A servo motor's shaft, 1,500 a year, turning at 3,000 rpm. From the mounting face, rearward positive, the driven end is 22.212 to 22.225 mm, starts at −48 and takes a 4.76 × 35 mm key centred at −26.5. A 25 mm seal runs at −1.2 and 2.6. A 25 × 15 mm bearing at 7 to 22 holds the shaft both ways; it is already in its bell when the shaft enters from behind. A rotor sleeve, bore 25 mm, sits at 51 to 190 and is shrunk on from the rear. A 17 × 12 mm bearing starts at 218. An encoder hub, bore 10 mm, fills 240.8 to 262.8 and is clamped by a washer and M8 × 1 nut ending at 273.6. The cover's inside is at 279. Peak torque is 33 N m, and a belt pulls with 450 N at −26.5.

Everything fits on from one end or the other of a single collar, so the shaft steps down both ways from 31 mm. It is turned from C45 bar, keyseated, hardened under the seal and ground.

The seal's land is 24.9 mm, so the front bearing slides over it unscratched before reaching its 25.004 mm journal. The collar and a circlip groove then hold that bearing both ways. The sleeve's seat is 25.035 mm, tight enough to need no key. The 17.004 mm rear journal and a 14 mm shoulder for the encoder follow, and the M8 end stops at 276 mm, 3 mm short of the cover.

Torque is hardest on the keyseat, cut 2.65 mm deep. Taken as a 19.57 mm circle, it sees 22 MPa. Belt bending peaks at the relief beside the front bearing, 24.4 mm across: 18 N m gives about 13 MPa. Centres in both ends serve the grinding.

The model, in CadQuery:

```python
"""Shaft."""

import math
import cadquery as cq

EDGE = 0.5
BEARING_FIT = 0.004
SEAL_D = 25
SEAL_LAND_D = SEAL_D - 0.1  # h11; the bearing passes over it without scoring it
FRONT_BEARING = (25, 52, 15)
FRONT_BEARING_AT = 7
SHAFT_CLIP_T, SHAFT_CLIP_GROOVE, SHAFT_CLIP_SLOT = 1.2, 23.9, 1.3  # DIN 471; the groove's spare width lies under the bearing
SHAFT_CLIP_AT = FRONT_BEARING_AT - SHAFT_CLIP_T
BORE_CLIP_AT = FRONT_BEARING_AT + FRONT_BEARING[2]
REAR_AT = 216
REAR_BEARING = (17, 40, 12)
REAR_BEARING_Z = 2
ROOM_Z = 22
RECESS_DEEP = 1.5
STACK_AT, LAMINATIONS, LAMINATION_T = 57, 254, 0.5
STACK_L = LAMINATIONS * LAMINATION_T
STACK_END = STACK_AT + STACK_L
SHAFT_D, SHAFT_OUT, SHOULDER_AT = 22.22, 48, -3  # NEMA 7/8 inch, 22.212 to 22.225
KEY_W, KEY_L, KEY_AT, KEY_FIT, KEYSEAT_DEEP = 4.76, 35, -26.5, 0.02, 2.65  # ANSI B17.1, 3/16 inch
COLLAR_D, CORE_SEAT_D, CORE_FIT, NECK_D, ENCODER_STOP_D = 31, 25, 0.035, 22, 14
RELIEF_W, RELIEF_DEEP, CENTRE_D = 2, 0.3, 4
ENCODER_SEAT_D, ENCODER_SEAT_PLAY, NUT_THREAD, NUT_PITCH, SHAFT_END = 10, 0.01, 8, 1, 276
BALANCE_T = 6
COLLAR_END = STACK_AT - BALANCE_T
RING_T = 5
RING_AT = REAR_AT + ROOM_Z - RECESS_DEEP
FLEXURE_T = 0.3
ENCODER_AT = RING_AT + RING_T + FLEXURE_T
HUB_FROM = -1
HUB_TO = 21


def chamfered(corners):
    """(diameter, z) corners of a turned outline; a third number breaks that corner."""
    out = []
    for k, (d, z, *size) in enumerate(corners):
        for other in (corners[k - 1], corners[(k + 1) % len(corners)]) if size else ():
            share = size[0] / math.hypot((other[0] - d) / 2, other[1] - z)
            out.append((d + (other[0] - d) * share, z + (other[1] - z) * share))
        out += [] if size else [(d, z)]
    return out


def turned(corners):
    """The outline revolved about Z."""
    points = [(d / 2, z) for d, z in chamfered(corners)]
    return cq.Workplane("XZ").polyline(points).close().revolve(360, (0, 0, 0), (0, 1, 0))


FRONT_JOURNAL_D, REAR_JOURNAL_D, CORE_JOURNAL_D = FRONT_BEARING[0] + BEARING_FIT, REAR_BEARING[0] + BEARING_FIT, CORE_SEAT_D + CORE_FIT
CORE_SEAT_END, REAR_BEARING_AT = STACK_END + BALANCE_T + 1, REAR_AT + REAR_BEARING_Z
REAR_JOURNAL_END, HUB_AT, THREAD_AT = REAR_BEARING_AT + REAR_BEARING[2] + 1, ENCODER_AT + HUB_FROM, ENCODER_AT + HUB_TO - 2
LAND_END = SHAFT_CLIP_AT + SHAFT_CLIP_SLOT / 2
SHAFT_STEPS = [  # diameter, from, to
    (SHAFT_D, -SHAFT_OUT, SHOULDER_AT), (SEAL_LAND_D, SHOULDER_AT, LAND_END), (FRONT_JOURNAL_D, LAND_END, BORE_CLIP_AT), (COLLAR_D, BORE_CLIP_AT, COLLAR_END),
    (CORE_JOURNAL_D, COLLAR_END, CORE_SEAT_END), (NECK_D, CORE_SEAT_END, REAR_BEARING_AT), (REAR_JOURNAL_D, REAR_BEARING_AT, REAR_JOURNAL_END),
    (ENCODER_STOP_D, REAR_JOURNAL_END, HUB_AT), (ENCODER_SEAT_D - ENCODER_SEAT_PLAY, HUB_AT, THREAD_AT), (NUT_THREAD, THREAD_AT, SHAFT_END)]
SHAFT_GROOVES = [  # diameter, from, width: the circlip's groove, grinding reliefs and the thread's relief
    (SHAFT_CLIP_GROOVE, SHAFT_CLIP_AT, SHAFT_CLIP_SLOT), (FRONT_BEARING[0] - 2 * RELIEF_DEEP, BORE_CLIP_AT - RELIEF_W, RELIEF_W),
    (CORE_SEAT_D - 2 * RELIEF_DEEP, COLLAR_END, RELIEF_W), (REAR_BEARING[0] - 2 * RELIEF_DEEP, REAR_BEARING_AT, RELIEF_W),
    (ENCODER_SEAT_D - 2 * RELIEF_DEEP, HUB_AT, RELIEF_W), (NUT_THREAD - 1.5 * NUT_PITCH, THREAD_AT, RELIEF_W)]
KEYSEAT_FLOOR, KEYSEAT_W = SHAFT_D / 2 - KEYSEAT_DEEP, KEY_W - KEY_FIT


def shaft_outline():
    """The steps' corners, each outer one broken."""
    sizes = [0, *(d for d, _, _ in SHAFT_STEPS), 0]
    corners = []
    for k, (d, start, end) in enumerate(SHAFT_STEPS, 1):
        for z, neighbour in ((start, sizes[k - 1]), (end, sizes[k + 1])):
            corners.append((d, z, EDGE) if d > neighbour + 2 * EDGE else (d, z))
    return [(0, -SHAFT_OUT), *corners, (0, SHAFT_END)]


centre_deep = CENTRE_D / 2 / math.tan(math.radians(30))
shaft = turned(shaft_outline())
for d, z, wide in SHAFT_GROOVES:
    shaft = shaft.cut(turned([(d, z), (COLLAR_D, z), (COLLAR_D, z + wide), (d, z + wide)]))
for z, way in ((-SHAFT_OUT, 1), (SHAFT_END, -1)):
    shaft = shaft.cut(turned([(0, z), (CENTRE_D, z), (0, z + way * centre_deep)]))
keyseat = (
    cq.Workplane(cq.Plane(origin=(KEYSEAT_FLOOR, 0, KEY_AT), xDir=(0, 0, 1), normal=(1, 0, 0)))
    .slot2D(KEY_L, KEYSEAT_W)
    .extrude(KEY_W)
)

result = shaft.cut(keyseat)
```
